Where a robot's arm hangs from its shoulder, a fork reaches round the shoulder's barrel. Design the cover for the fork's front side. It is fixed to the fork, and the barrel turns inside it.

From the shoulder's centre, with −x to the front and z up: the fork's front side has its outer face at x = −64.5 and a round eye of 54 mm about the x axis, with a 39 mm hole. Below the eye it is 50 mm wide, and its outer corner bends with a radius of 29.5 mm into a foot under the barrel, which lies from z = −57.5 to −70 and is up to 84 mm wide. M3 threads go through it at y = ±14, z = −32. The barrel is 110 mm across and reaches forward to x = −52, with an edge radius of 16 mm. A rear cover meets yours under the barrel at x = 0. Below, the upper arm's covers begin at z = −72 and twist about z; they are about 100 mm across there.

The cover should survive knocks from people and racks. Two per robot, 200 a year.

The cover is one arm of a U: a round pod over the fork's eye, and a curved part that runs down and under the barrel to the rear cover.

The pod is 108 mm across, close to the barrel's 110, and reaches to x = −77 with a 17 mm edge radius. With a 2.2 mm wall its inside clears the fork's face by 10 mm. The side toward the barrel is cut away to x = −54 and to 57 mm below the axis, which leaves a 2 mm running gap, and 1.6 mm at the barrel's rounded edge. The lower edge stops at z = −70, 2 mm above the twisting arm. The seam to the rear cover is 0.5 mm.

In the lower curve a plain 2.2 mm wall would touch the edges of the fork's bend, at y = ±25 near z = −62, and sintering scatters by some 0.3 mm. So its inside is relieved along both edges, from z = −54 to about −68, to lie 0.5 mm off the bend, which leaves about 1.5 mm of wall there.

Two bosses reach in to the fork's threads. Being 28 mm apart, their screws also keep the cover from turning. There is 3 mm of plastic under each head.

The bosses alone are too weak for knocks at the top of the pod's flat face, 69 mm above the screws; with a section modulus of 132 mm³ together, and 48 MPa for PA12, they bear 132 × 48 / 69 = 92 N there, no more than a firm push. So a rib inside the pod, 4 mm thick at y = 0, backs it on the face of the fork's eye. The same push then bends the pod over the eye's upper edge, only 10 mm below it, where the rib's 4 × 10 mm alone, with 67 mm³, bear 67 × 48 / 10 = 320 N. The screws, 59 mm below that edge, then hold the pod down with 320 × 10 / 59 = 54 N. The rib runs from between the bosses up to the pod's round wall, since at the end of a short one the 2.2 mm face would give way. It stops 0.3 mm off the eye, so that scatter doesn't keep the bosses from their seats; a light push closes that gap.

It is sintered from PA12 and painted, since a mould for a hollow U with deep bosses would not pay at 200 a year. Grooves 0.6 mm deep mark off the pod.

The part in CadQuery (millimetres):

```python
"""Front yoke shell. A seam parts the pod from the arm below it, and another rings its face."""

import math
import cadquery as cq

SEAM, GAP = 0.5, 2  # between shells: fixed, running
WALL = 2.2  # of the shells
SEAT = 3  # plastic under a shell screw's head
CLEAR = {3: 3.4}
YOKE_FACE = 52
CHEEK_FACE = 54.5
CHEEK_T = 10
CHEEK_HALF, CHEEK_BEND, YOKE_DROP = 25, 29.5, 70  # the fork's half width below its eye, the radius of its outer corner, and the depth of its foot
RELIEF, SCATTER = 0.5, 0.3  # room round the fork's bend, and between rib and eye
RIB_T = 4
SHOULDER_R = 55
YOKE_ROWS = [(-70, -53, 53, -52, 52, 2.3), (-56, -67, 67, -48, 48, 3), (-38, -72, 72, -43, 43, 3.4), (-12, -73, 73, -40, 40, 4)]


def polar(radius, angle):
    return radius * math.cos(math.radians(angle)), radius * math.sin(math.radians(angle))


def block(x, y, z):
    """A box between pairs of coordinates."""
    return cq.Workplane("XY").box(x[1] - x[0], y[1] - y[0], z[1] - z[0], centered=False).translate((x[0], y[0], z[0]))


def section(z, x0, x1, y0, y1, n):
    """A closed outline at height z. n: 2 an ellipse, 3 full, 6 nearly square."""
    def point(angle):
        c, s = polar(1, angle)
        return cq.Vector((x0 + x1 + (x1 - x0) * math.copysign(abs(c) ** (2 / n), c)) / 2, (y0 + y1 + (y1 - y0) * math.copysign(abs(s) ** (2 / n), s)) / 2, z)

    fine = [point(k / 4) for k in range(1441)]
    run = [0]
    for a, b in zip(fine, fine[1:]):
        run.append(run[-1] + (b - a).Length)
    points, i = [], 0
    for k in range(28):
        s = run[-1] * (k + 0.5) / 28
        while run[i + 1] <= s:
            i += 1
        points.append(fine[i] + (fine[i + 1] - fine[i]) * ((s - run[i]) / (run[i + 1] - run[i])))
    return cq.Wire.assembleEdges([cq.Edge.makeSpline(points[3:] + points[:3], periodic=True, parameters=list(range(29)))])


def even(rows):
    """Rows at even steps, on curves that pass through the given ones and never overshoot them."""
    steps = [math.hypot(b[0] - a[0], max(abs(v - u) for u, v in zip(a[1:5], b[1:5]))) for a, b in zip(rows, rows[1:])]
    rates = [[(v - u) / h for u, v in zip(a, b)] for a, b, h in zip(rows, rows[1:], steps)]
    slopes = [rates[0], *([2 * p * q / (p + q) if p * q > 0 else 0 for p, q in zip(a, b)] for a, b in zip(rates, rates[1:])), rates[-1]]
    out, count = [], min(max(round(sum(steps) / 14), 7), 32)
    for i in range(count):
        s, k = i * sum(steps) / (count - 1), 0
        while k < len(steps) - 1 and s > steps[k]:
            s, k = s - steps[k], k + 1
        t, h = s / steps[k], steps[k]
        out.append([(1 + 2 * t) * (1 - t) ** 2 * a + t * (1 - t) ** 2 * h * p + t * t * (3 - 2 * t) * b + t * t * (t - 1) * h * q for a, b, p, q in zip(rows[k], rows[k + 1], slopes[k], slopes[k + 1])])
    return out


def skin(rows, wall=0.0):
    """A smooth solid along z through the rows. With a wall: the room inside it, which runs out of its open ends."""
    rows = even(sorted(rows))
    if wall:
        near = [(rows[max(k - 1, 0)], rows[min(k + 1, len(rows) - 1)]) for k in range(len(rows))]
        rows = [[r[0], *(r[i] + wall * min(math.hypot(1, (b[i] - a[i]) / (b[0] - a[0])), 3.5) * (1 if i % 2 else -1) for i in range(1, 5)), r[5]] for r, (a, b) in zip(rows, near)]
        rows[0][0] -= 0.3
        rows[-1][0] += 0.3
    return cq.Workplane(obj=cq.Solid.makeLoft([section(*r) for r in rows]))


def drum(radius, start, end, edge, wall=0):
    """A barrel along -x with its far edge rounded; with a wall, the room inside it."""
    return (
        cq.Workplane("YZ", origin=(wall - start, 0, 0))
        .circle(radius - wall)
        .extrude(-(end - start))
        .faces("<X")
        .edges()
        .fillet(edge - wall)
    )


SCORE, SCORE_DEEP = 1, 0.6  # a seam that is only a groove in a shell
POD_SEAM = 36

radius, reach, inner = SHOULDER_R - 1, 77, YOKE_FACE + 2
eye = -CHEEK_FACE - CHEEK_T
posts = [(-14, -32), (14, -32)]

seam = cq.Workplane("YZ").circle(radius + 0.3 + SCORE).circle(radius + 0.3).extrude(-reach).cut(skin(YOKE_ROWS, SCORE_DEEP))
ring_groove = (
    cq.Workplane("XY", origin=(-reach, POD_SEAM, 0))
    .circle(SCORE_DEEP)
    .revolve(360, (0, -POD_SEAM, 0), (1, -POD_SEAM, 0))
)

# The rib backs the pod on the fork's eye; it runs from between the bosses up to the round wall
rib = block((-100, eye - SCATTER), (-RIB_T / 2, RIB_T / 2), (-32, 100))
# The fork's bend with room round it, below z = -54
bend = (
    cq.Workplane("XZ", origin=(CHEEK_BEND + eye, CHEEK_HALF + RELIEF, CHEEK_BEND - YOKE_DROP))
    .circle(CHEEK_BEND + RELIEF)
    .extrude(2 * (CHEEK_HALF + RELIEF))
    .cut(block((-100, 0), (-30, 30), (-54, 0)))
)
# The joint's barrel lies in the opening
u_slot = block((-inner, inner), (-100, 100), (-SHOULDER_R - GAP, 100)).edges("|Y").edges("<Z").fillet(19)

# One arm of a U, with a round pod at its top
outer = skin(YOKE_ROWS).union(drum(radius, inner - 4, reach, 17))
room = skin(YOKE_ROWS, WALL).union(drum(radius, inner - 4, reach, 17, WALL))

# A counterbored boss down to each post
columns = cq.Workplane("YZ", origin=(eye, 0, 0)).pushPoints(posts).circle(9.4 / 2).extrude(-200)
screws = cq.Workplane("YZ", origin=(eye + 1, 0, 0)).pushPoints(posts).circle(CLEAR[3] / 2).extrude(-(SEAT + 2))
heads = cq.Workplane("YZ", origin=(eye - SEAT, 0, 0)).pushPoints(posts).circle(6.2 / 2).extrude(-200)

result = (
    outer.intersect(block((-1000, -SEAM / 2), (-1000, 1000), (-1000, 1000)))
    .cut(room.cut(columns).cut(rib))
    .cut(u_slot)
    .cut(bend)
    .cut(screws)
    .cut(heads)
    .cut(seam)
    .cut(ring_groove)
)
```
